A hand grip that tightens clamps on a light stand without tools.

- Thread: M5 bolt that cannot turn. It stands 11.5 mm out of the clamp's face on the column, and 9.5 mm out of a 10 mm washer at the lamp's tilt joint.
- Tightened by hand to 0.6 N m, which pulls the bolt with about 600 N; loosened at every set-up.
- Room on the column, measured from the bolt's axis and the clamp's face: at the face, the column's wall comes within 6.1 mm of the axis. Further out, the clamp's round body bulges up to 7.2 mm beyond the face, in the way of anything wider.
- Indoor use, bare hands.
- Four per product, 400,000 a year.

Threads in plastic would wear under 600 N at every set-up, so a steel M5 nut carries the thread and PA6-GF30 is moulded round it. The nut lies 2.5 mm above the seat, its hexagon buried in the hub so that it can't turn.

The hub is 12 mm across, which just passes the column's wall and leaves about 1.3 mm of plastic over the nut's corners. The wings start 9 mm above the seat, so they sweep over the clamp's 7.2 mm bulge. They span 31 mm: 0.6 N m takes about 20 N at each tip.

A 5.3 mm bore runs through to the domed top. It gives the bolt's end room and cores the hub. The wings have 2 degrees of draft.

The model, in CadQuery:

```python
"""Wing nut."""

from math import cos, radians, sqrt, tan
import cadquery as cq

DRAFT = 0.5
M5_NUT = (5, 8, 4.7)
WING_SPAN, WING_T, WING_HUB, WING_H = 31, 4.8, 12, 9
WING_NUT_H = 18
NUT_DEPTH = 2.5


def spin(points):
    """Revolves a half section of (radius, z) points about z."""
    return cq.Workplane("XZ").polyline(points).close().revolve(360, (0, 0, 0), (0, 1, 0))


def cored(d, z_narrow, z_wide):
    """A drafted hole on the z axis, of diameter d at its narrow end."""
    wide = d / 2 + abs(z_wide - z_narrow) * tan(radians(DRAFT))
    return spin([(0, z_narrow), (d / 2, z_narrow), (wide, z_wide), (0, z_wide)])


def wing(height, floor):
    base = height - WING_H
    r, t, tip = WING_HUB / 2, WING_T / 2, WING_SPAN / 2
    root = sqrt(r**2 - t**2)  # where the wings meet the hub
    dome = cq.Workplane("XY", origin=(0, 0, height - 45)).sphere(45)
    hub = spin([(0, 0), (r - 0.15, 0), (r, base), (0, base)])
    return (
        cq.Workplane("XY", origin=(0, 0, base))
        .moveTo(root, t)
        .threePointArc((0, r), (-root, t))
        .lineTo(t - tip, t)
        .threePointArc((-tip, 0), (t - tip, -t))
        .lineTo(-root, -t)
        .threePointArc((0, -r), (root, -t))
        .lineTo(tip - t, -t)
        .threePointArc((tip, 0), (tip - t, t))
        .close()
        .extrude(WING_H, taper=2)
        .intersect(dome)
        .union(hub)
        .cut(cored(5.3, floor, height))
    )


def nut(flats, high):
    return cq.Workplane("XY").polygon(6, flats / cos(radians(30))).extrude(high)


knob = (
    wing(WING_NUT_H, NUT_DEPTH)
    .cut(cored(5.3, NUT_DEPTH, 0))
    .cut(nut(*M5_NUT[1:]).translate((0, 0, NUT_DEPTH)))
)

result = knob
```
